- A desk key that works a lock and also serves as the handle for pulling the lid open, with up to 20 N.
- Distances run along the key's axis from the lock plate's inner face.
- Centring pin: 3 mm in diameter, 3.5 mm high.
- The lever lies between 0.2 and 4.2 mm and the bolt between 4.4 and 9.4 mm. Both are moved by a bit sweeping 12 mm radius.
- Lock cap: underside at 9.6 mm, with a 6.5 mm hole and a slot 4 mm wide reaching 12.5 mm from the axis.
- The keyhole plate's outer face is at 28 mm on the lid and 25 mm on the drawer. Its hole is 7.2 mm, with the same slot.
- Style: late eighteenth century, ornamental, always in view.
- 80 a year, one pattern for both locks.

An ornamental grip and a working bit in one piece suggest casting. I choose investment-cast brass. Grip and bit lie in one plane, so the wax die parts along it in two halves.

The bit is 3 mm thick, reaches 12 mm and is 9 mm long, so it works the lever and the bolt together and clears the cap by 0.4 mm. Once turned out of line with the slot, it catches behind the cap, and that is what lets the key pull the lid.

The stem is 6 mm in diameter. A 3.2 mm bore, drilled 8 mm deep after casting, runs on the pin and leaves a 1.4 mm wall. The metal is fed through this end, where the drill removes part of the feed's mark.

A round knop is centred 37 mm up the stem, which keeps it about 5 mm clear of the lid's keyhole plate. Beyond it, a ring of eleven pearls, 27 mm across, gives the fingers their grip.

The model, in CadQuery:

```python
"""Key. A pipe key, with the end of its stem at the origin, 0.2 mm above the lock plate's inner face, and its bit toward -y."""

import cadquery as cq

FIT = 0.2
PLATE_T = 1.5
LEVER_T = 4
BOLT_T = 5
LEVER_Z = PLATE_T + FIT
BOLT_Z = LEVER_Z + LEVER_T + FIT
CAP_Z = BOLT_Z + BOLT_T + FIT
BIT_R = 12
BIT_T = 3
BIT_ROOM = 13
PIN_D = 3
PIN_L = 8
STEM_D = 6
KNOP_R = 4.2
KNOP_Z = 37
BOW_Z, BOW_R, BOW_T, PEARL_R, PEARLS = 51, 11, 4, 2.7, 11

bit_h = CAP_Z - LEVER_Z - 2 * FIT
bit = (
    cq.Workplane("XY")
    .circle(BIT_R)
    .extrude(bit_h)
    .intersect(
        cq.Workplane("XY", origin=(0, -BIT_ROOM, 0))
        .box(BIT_T, BIT_ROOM, bit_h, centered=(True, False, False))
    )
)
stem = cq.Workplane("XY").circle(STEM_D / 2).extrude(KNOP_Z)
knop = cq.Workplane("XY", origin=(0, 0, KNOP_Z)).sphere(KNOP_R)
bow = (
    cq.Workplane(obj=cq.Solid.makeTorus(BOW_R, BOW_T / 2))
    .rotate((0, 0, 0), (0, 1, 0), 90)
    .translate((0, 0, BOW_Z))
)
pearls = (
    cq.Workplane("YZ", origin=(0, 0, BOW_Z))
    .polarArray(BOW_R, -60, 300, PEARLS)
    .sphere(PEARL_R, direct=(0, 1, 0))
)
pin_hole = cq.Workplane("XY").circle((PIN_D + FIT) / 2).extrude(PIN_L)

result = bit.union(stem).union(knop).union(bow).union(pearls).cut(pin_hole)
```
